A toothed belt drives a small generator from a two-stroke engine, and its open side has to be closed so that nobody touches it. The belt runs at 50 m/s and the drive gives off about 130 W, which must get out. A hot exhaust passes close by.

Take the crankshaft's axis as the datum; the generator's lies 120.8 mm forward. A band of 1.2 mm aluminium 5052 already runs round the belt. Its outside has a radius of 52 mm about the crankshaft and 30 mm about the generator, joined by straight runs, and its edge stands 35 mm from the engine plate. Turning parts end 32 mm from that plate: so far out stands the hub of the generator's pulley. The engine's pulley ends at 22.5 mm, the belt at 21.5 mm, and the 25 mm washer on the crankshaft's end at 26.5 mm. Two M6 stand-offs, also 35 mm long, are 74 mm forward and 12 mm above and below the axes' line. We build 60 a year.

With the turning parts ending 3 mm short of the band's edge, a flat sheet closes the guard, and no pressing is needed. I cut it by laser from 1.2 mm 5052, the band's own alloy and thickness, so the two weld well into one lid. Aluminium also stands the exhaust's heat better than a plastic cover would.

The outline follows the band's outside exactly. Two 6.4 mm holes fit the M6 stand-offs, so the lid comes off with two screws.

The 130 W leave through slots over both pulleys. Twelve radial ones, 26 x 6 mm, surround the crankshaft, and five of 36 x 4 mm lie over the generator's pulley. Both widths stop a finger, but not its tip: by ISO 13857 a slot up to 6 mm wide needs 10 mm to the moving part, and one up to 4 mm needs 2 mm. Behind the radial slots the engine's pulley lies 12.5 mm below the lid, and its washer 10.7 mm from their inner ends, measured from the lid's outer face. The generator pulley's hub lies 3 mm behind the narrow ones. So both kinds are safe, but the 6 mm slots would not be over that hub. Between the radial slots at least 4.3 mm of sheet is left at their inner ends, and 3 mm between the straight ones.

The part in build123d (millimetres):

```python
"""Guard cover."""

import math
from build123d import *

CENTRES = 120.8
GUARD_SCREWS = [(74, 12), (74, -12)]
GUARD_R = 52
GUARD_SMALL_R = 30
GUARD_WALL = 1.2
GUARD_HOLE = 6.4


def drilled(places, d):
    """Round holes in the sketch that is being built."""
    with Locations(*places):
        Circle(d / 2, mode=Mode.SUBTRACT)


def hull(r1, r2, span):
    """Two circles on the x axis and their common tangents."""
    a = math.asin((r1 - r2) / span)
    big, small = (r1 * math.sin(a), r1 * math.cos(a)), (span + r2 * math.sin(a), r2 * math.cos(a))
    with BuildSketch() as outline:
        with BuildLine():
            Line(big, small)
            ThreePointArc(small, (span + r2, 0), (small[0], -small[1]))
            Line((small[0], -small[1]), (big[0], -big[1]))
            ThreePointArc((big[0], -big[1]), (-r1, 0), big)
        make_face()
    return outline.sketch


with BuildPart() as cover:
    with BuildSketch():
        add(hull(GUARD_R, GUARD_SMALL_R, CENTRES))
        drilled(GUARD_SCREWS, GUARD_HOLE)
        with PolarLocations(30, 12):  # vents; a fingertip cannot reach the engine's pulley through them
            SlotOverall(26, 6, mode=Mode.SUBTRACT)
        with Locations((CENTRES, 0)), GridLocations(7, 0, 5, 1):
            SlotOverall(36, 4, rotation=90, mode=Mode.SUBTRACT)
    extrude(amount=GUARD_WALL)

result = cover.part
```
